A worm reducer must drive a rope drum that hangs beside it, and this shaft joins them. From the middle of the reducer, its hollow output reaches 39 mm each way, with an 18 mm H8 bore and a 6 mm keyway; the drum, also bored 18 mm with a 6 mm keyway, occupies 55 to 85 mm on one side. The rope pulls at 70 mm, on a 30 mm radius, with up to 2,300 N when a patient falls. Both neighbours must be held endwise and come off for service. Forty shafts a year, for indoor use.

The drum overhangs, so the shaft bends as well as twists. At the reducer's face a fall gives 2,300 × 31 / 573 = 124 MPa of bending and 69,000 / 1,145 = 60 MPa of shear, or about 160 MPa combined. 42CrMo4 carries that with room for the sharp shoulder, and its keyway flanks resist the key's pressure.

The shaft is turned from both ends to just under 18 mm. A 25 mm collar from 39 to 55 mm spaces drum and reducer, and both seat against it. Each end stops 1 mm short of its neighbour's face, so a washer under an M6 screw clamps the hub or drum and not the shaft. The ends are tapped for those screws.

The keyways are milled 3.5 mm deep, 56 mm long in the reducer and 20 mm in the drum. The long one ends before the shoulder, where bending is highest.

The model, in build123d:

```python
"""Drum shaft."""

from build123d import *

UP, DOWN, FORE, AFT, LEFT, RIGHT = (Vector(*v) for v in ((0, 0, 1), (0, 0, -1), (1, 0, 0), (-1, 0, 0), (0, 1, 0), (0, -1, 0)))
PITCH = {3: 0.5, 4: 0.7, 5: 0.8, 6: 1, 8: 1.25, 10: 1.5, 12: 1.75}
CORE = {3: 2.5, 4: 3.3, 5: 4.2, 6: 5, 8: 6.8, 10: 8.5, 12: 10.2}
drum_width = 30
reducer_hub = 39
shaft_d = 18
key_size = 6
key_depth = 3.5
rope_in = 70
drum_u = rope_in - drum_width / 2
drum_keys = ((0, 56), (rope_in, 20))  # middle and length


def rods(d, points, way, length, mode=Mode.ADD):
    with Locations(*[Plane(origin=p, z_dir=way) for p in points]):
        Cylinder(d / 2, length, align=(Align.CENTER, Align.CENTER, Align.MIN), mode=mode)


def holes(d, points, way, depth):
    rods(d, points, way, depth, Mode.SUBTRACT)


def blind_threads(m, points, way, depth):
    holes(m, points, way, depth)
    holes(CORE[m], points, way, depth + 2.5 * PITCH[m])


def outline(corners, plane=Plane.XY):
    """A sketch through (a, b) corners; (a, b, r) is a rounded one."""
    with BuildSketch(plane) as sketch:
        with BuildLine():
            Polyline(*[c[:2] for c in corners], close=True)
        make_face()
        for a, b, r in (c for c in corners if len(c) == 3):
            fillet(sketch.vertices().sort_by_distance((a, b, 0))[0], r)
    return sketch.sketch


def turned(corners, mode=Mode.ADD):
    """Revolves (radius, z) corners about z."""
    revolve(outline(corners, Plane.XZ), Axis.Z, mode=mode)


shaft_ends, shaft_collar_d, shaft_r = (1 - reducer_hub, drum_u + drum_width - 1), 25, shaft_d / 2 - 0.01

a, b = shaft_ends
with BuildPart() as part:
    turned([(0, a), (shaft_r - 1, a), (shaft_r, a + 1), (shaft_r, reducer_hub), (shaft_collar_d / 2, reducer_hub), (shaft_collar_d / 2, drum_u),
            (shaft_r, drum_u), (shaft_r, b - 1), (shaft_r - 1, b), (0, b)])
    for z, long in drum_keys:
        with BuildSketch(Plane.YZ.offset(shaft_d / 2 - key_depth)):
            with Locations((0, z)):
                SlotOverall(long, key_size, rotation=90)
        extrude(amount=key_size, mode=Mode.SUBTRACT)
    blind_threads(6, [(0, 0, a)], UP, 14)
    blind_threads(6, [(0, 0, b)], DOWN, 14)

result = part.part
```
